A compound gear turns on a fixed 2.22 mm hardened pin, between a support 3.4 mm above the gearbox floor and a cover at 8.7 mm, with 0.2 mm of float. It is driven by a steel pinion of 16 teeth, module 0.5, shift +0.4, at 12.75 mm, whose teeth span 5.7 to 8.4 mm, and drives a steel wheel of 35 teeth, module 0.5, shift -0.3, at 12.25 mm, whose teeth span 3.7 to 5.8 mm. Torque is 0.055 N m at about 630 rpm and 0.31 N m in a stall; the gearbox is greased, and 500,000 gears are made a year.

Centre distances and modules settle both tooth counts: 35 on the wheel, 14 on the pinion. The stall torque gives 0.315 / 0.0035 = 90 N at the pinion, and about 90 / (2.1 × 0.5 × 0.33) = 260 MPa at its roots. That is beyond plastic but well within hardened sintered steel, at about 600.

Pinion and wheel are pressed as one piece, so no joint has to carry the torque. One lower punch forms the pinion's end, and a second the underside of the wheel.

The wheel is 2.1 mm wide and sits at 6.3 mm, which leaves 0.5 mm above the wheel that the pinion drives. The pinion below is 2.9 mm long and passes its partner on both sides, so float doesn't narrow the contact.

The 2.3 mm bore runs on the pin as pressed and hardened. A 5.6 mm hub, 0.1 mm high, takes the thrust against the cover.

The part in build123d (millimetres):

```python
"""Third gear. It stands on the pinion's lower end, z = 0, which lies 3.4 mm above the gearbox floor."""

import math
from collections import namedtuple
from build123d import *

CUP_H = 11.3
SHEET = 0.8
NOTCH_DEPTH = 1.8
END_PLAY = 0.2
Teeth = namedtuple("Teeth", "module count shift")
PRESSURE_ANGLE, BACKLASH = 20, 0.14  # backlash of a mesh, in modules
MESHES = [  # pinion and wheel, from the motor to the output
    (Teeth(0.4, 15, 0.25), Teeth(0.4, 51, -0.25)),
    (Teeth(0.8, 13, 0.25), Teeth(0.8, 19, -0.25)),
    (Teeth(0.5, 16, 0.4), Teeth(0.5, 35, -0.4)),
    (Teeth(0.5, 14, 0.3), Teeth(0.5, 35, -0.3)),
    (Teeth(0.8, 12, 0.25), Teeth(0.8, 22, -0.25)),
]
PINIONS, WHEELS = zip(*MESHES)
GEAR_BORE = 2.3
HUB_D = 5.6
THRUST_H = 0.1
ROW_GAP, LOW_ROW_TOP, MIDDLE_ROW_W = 0.5, 3.2, 2.1
PLASTIC_GAP, WHEEL_1_W = 0.6, 1.9  # the gap under and over each plastic wheel also takes the stubs of its gates
PINION_4_FOOT = 0.9
PINION_OVER = 0.3
CARRIER_T = 0.8
CAN_L = 35.5
CAP_H = 2.5
TAG_OUT = 7
MOTOR_L = CAN_L + CAP_H
FACE_Z = TAG_OUT + MOTOR_L
FLOOR_Z = FACE_Z + SHEET
COVER_Z = FACE_Z + CUP_H - NOTCH_DEPTH
ROOM = COVER_Z - FLOOR_Z
HUB_TOP = ROOM - END_PLAY
MIDDLE_ROW_FOOT = LOW_ROW_TOP + ROW_GAP
MIDDLE_ROW_TOP = MIDDLE_ROW_FOOT + MIDDLE_ROW_W
HIGH_ROW_FOOT, HIGH_ROW_TOP = MIDDLE_ROW_TOP + ROW_GAP, HUB_TOP - THRUST_H
WHEEL_1_FOOT = CARRIER_T + PLASTIC_GAP
WHEEL_2_FOOT = WHEEL_1_FOOT + WHEEL_1_W + PLASTIC_GAP
GEAR_FEET = (WHEEL_1_FOOT, WHEEL_2_FOOT, MIDDLE_ROW_FOOT - PINION_OVER, PINION_4_FOOT)


def polar(radius, angle):
    return Vector(radius, 0).rotate(Axis.Z, angle)


def outline(corners, plane=Plane.XY):
    """A face through corners (u, v); a third number rounds that corner."""
    with BuildSketch(plane) as face:
        with BuildLine():
            Polyline(*[corner[:2] for corner in corners], close=True)
        make_face()
        for u, v, radius in (corner for corner in corners if len(corner) == 3):
            fillet(face.vertices().sort_by_distance((u, v, 0))[0], radius)
    return face.sketch


def toothed(teeth, level=0):
    """An involute gear with round roots and a tooth on +x."""
    module, count, shift = teeth
    pressure, pitch = math.radians(PRESSURE_ANGLE), module * count / 2
    base, tip, root = pitch * math.cos(pressure), pitch + module * (1 + shift), pitch - module * (1.25 - shift)
    thickness = math.pi / 2 + 2 * shift * math.tan(pressure) - BACKLASH / 2
    start = max(base, root + 0.3 * module)

    def half_tooth(radius):
        roll = math.acos(min(base / radius, 1))
        return math.degrees(thickness / count + math.tan(pressure) - pressure - math.tan(roll) + roll)

    radii = [start + (tip - start) * (k / 4) ** 1.5 for k in range(5)]
    rising = [polar(r, -half_tooth(r)) for r in radii]
    falling = [polar(r, half_tooth(r)) for r in reversed(radii)]
    with BuildLine() as tooth:
        Spline(*rising)
        ThreePointArc(rising[-1], polar(tip, 0), falling[0])
        Spline(*falling)
        ThreePointArc(falling[-1], polar(root, 180 / count), polar(start, 360 / count - half_tooth(start)))
    with BuildSketch(Plane.XY.offset(level)) as gear:
        make_face([edge.rotate(Axis.Z, 360 * k / count) for k in range(count) for edge in tooth.edges()])
    return gear.sketch


def thrust_face(level):
    """The low, tapered hub that runs against the cover."""
    return outline([(0, level), (HUB_D / 2, level), (HUB_D / 2 - THRUST_H, level + THRUST_H), (0, level + THRUST_H)], Plane.XZ)


step, top = (level - GEAR_FEET[2] for level in (HIGH_ROW_FOOT, HIGH_ROW_TOP))
with BuildPart() as gear:
    extrude(toothed(PINIONS[3]), amount=step)
    extrude(toothed(WHEELS[2], step), amount=top - step)
    revolve(thrust_face(top), Axis.Z)
    Hole(GEAR_BORE / 2)

result = gear.part
```
